In each shoulder and in the neck of a robot, a shaft runs in two 6004 ball bearings (20 x 42 x 12 mm), and this part keeps their outer rings apart. Both bearings sit in one 42 mm bore, 33 mm deep, and a cap closes it flush with the front bearing. Between the inner rings lies a loose sleeve, 27 mm outside and 20.1 mm inside. It is put in before the shaft, whose leading end is 17 mm across and steps up to the bearings' 20 mm with a 0.5 mm chamfer, and must by then lie near enough to the axis for the shaft to find it. The load along the axis is 100 N. Three go into every robot, 300 a year.

Length is what matters: 33 - 2 x 12 = 9 mm, with square ends, so that the cap holds both outer rings. The outside is 41.8 mm, which slides into the 42 mm bore without a fit of its own.

The bore could be anything that leaves the inner rings free. I choose 29 mm, because it gives the loose sleeve only 1 mm to drop off centre, or 1.1 mm with the 0.1 mm that the spacer itself can drop. The shaft's 17 mm end has 1.55 mm of room all round in the sleeve's 20.1 mm bore, so it always enters, but it doesn't lift the sleeve. The 20 mm seat behind it then jams on the sleeve's end: its chamfer takes up only 0.55 mm, half of what is needed. So the spacer alone doesn't hold the sleeve near enough, and I have every shaft put in with a guide tube slipped over its 17 mm end: 18 mm long, 17.1 mm inside and 19.9 mm outside, with its front tapered to 17.5 mm over 3 mm. It catches a sleeve up to 1.3 mm off centre, lifts it into line before the shaft is pressed into the first bearing, and comes off behind the second. One tube is a tool for all the joints, so the model below is the spacer alone. A thin ring that only followed the bearing's outer race would let the sleeve fall out of reach.

At 100 N the stress is far below 1 MPa, so aluminium is enough. It is turned from thick tube, which saves most of the boring.

CAD program (build123d, mm):

```python
"""Joint spacer."""

from build123d import *

SPACER_PLAY = 0.1
JOINT_BEARING = (20, 42, 12)
JOINT_SEAT = 33
JOINT_SPACER_L = JOINT_SEAT - 2 * JOINT_BEARING[2]
JOINT_SPACER_BORE = 29  # lets the loose sleeve drop 1.1 mm at most; a guide tube on the shaft's end lifts it


def turned(profile):
    """The body of revolution about z of (radius, z) corners."""
    with BuildPart() as body:
        with BuildSketch(Plane.XZ):
            with BuildLine():
                Polyline(*profile, close=True)
            make_face()
        revolve(axis=Axis.Z)
    return body.part


outside = JOINT_BEARING[1] - 2 * SPACER_PLAY
inside = JOINT_SPACER_BORE
length = JOINT_SPACER_L

result = turned([(inside / 2, 0), (outside / 2, 0), (outside / 2, length), (inside / 2, length)])
```
